- Seals a removable deck on the hull of a firefighting vehicle, to IP67.
- The hull's top rim is a flat frame, 888 × 400 mm outside and 30 mm wide, with 4 mm outer corners.
- Twenty M6 screws hold the deck, about 123 mm apart. They stand 13 to 15 mm in from the outer edge.
- Round each screw lies a steel ring, 12 mm in diameter and 2 mm thick, which sets the gap between deck and rim.
- Both faces are coated steel plate, not machined after welding.
- Hose spray, hot water and short immersion; the deck comes off for repairs.
- 200 a year.

Welded faces aren't flat enough for a thin, hard gasket. Closed-cell EPDM foam follows them and stands hot water. The steel rings fix the gap at 2 mm, so 3 mm sheet is squeezed by a third, whoever tightens the screws.

The gasket copies the rim: a frame 30 mm wide in one piece, with no joints at the corners to leak. Twenty 12 mm holes let the rings sit in the foam. About 7 to 9 mm of foam remains between each hole and the outer edge, and at least 9 mm on the inner side. The inner band is the seal that counts, since water may follow a screw down to its ring.

Laser cutting from sheet needs no tool, which suits 200 a year. The middle of the sheet is left over and is large enough for smaller gaskets.

The model, in CadQuery:

```python
"""Deck gasket."""

import cadquery as cq


def pairs(xs, y):
    return [(x, side * y) for x in xs for side in SIDES]


SIDES = {-1: "left", 1: "right"}
HULL_WIDTH = 400
NOSE = -448
RIM_WIDTH = 30
FOAM = 3
GASKET_SPACER = 12
DECK_END = 440
DECK_SCREWS = pairs([NOSE + 14 + 123 * k for k in range(8)], 185) + pairs([NOSE + 14, DECK_END - 13], 62)


def holes(d, places):
    """Cutters for through holes."""
    return cq.Workplane("XY").pushPoints(places).circle(d / 2).extrude(FOAM)


def deck_outline():
    return (
        cq.Workplane("XY")
        .center((NOSE + DECK_END) / 2, 0)
        .rect(DECK_END - NOSE, HULL_WIDTH)
        .extrude(FOAM)
        .edges("|Z")
        .fillet(4)
    )


def deck_opening():
    front, rear, y = NOSE + RIM_WIDTH, DECK_END - RIM_WIDTH, HULL_WIDTH / 2 - RIM_WIDTH
    return (
        cq.Workplane("XY")
        .center((front + rear) / 2, 0)
        .rect(rear - front, 2 * y)
        .extrude(FOAM)
        .edges("|Z")
        .fillet(6)
    )


gasket = deck_outline().cut(deck_opening()).cut(holes(GASKET_SPACER, DECK_SCREWS))

result = gasket
```
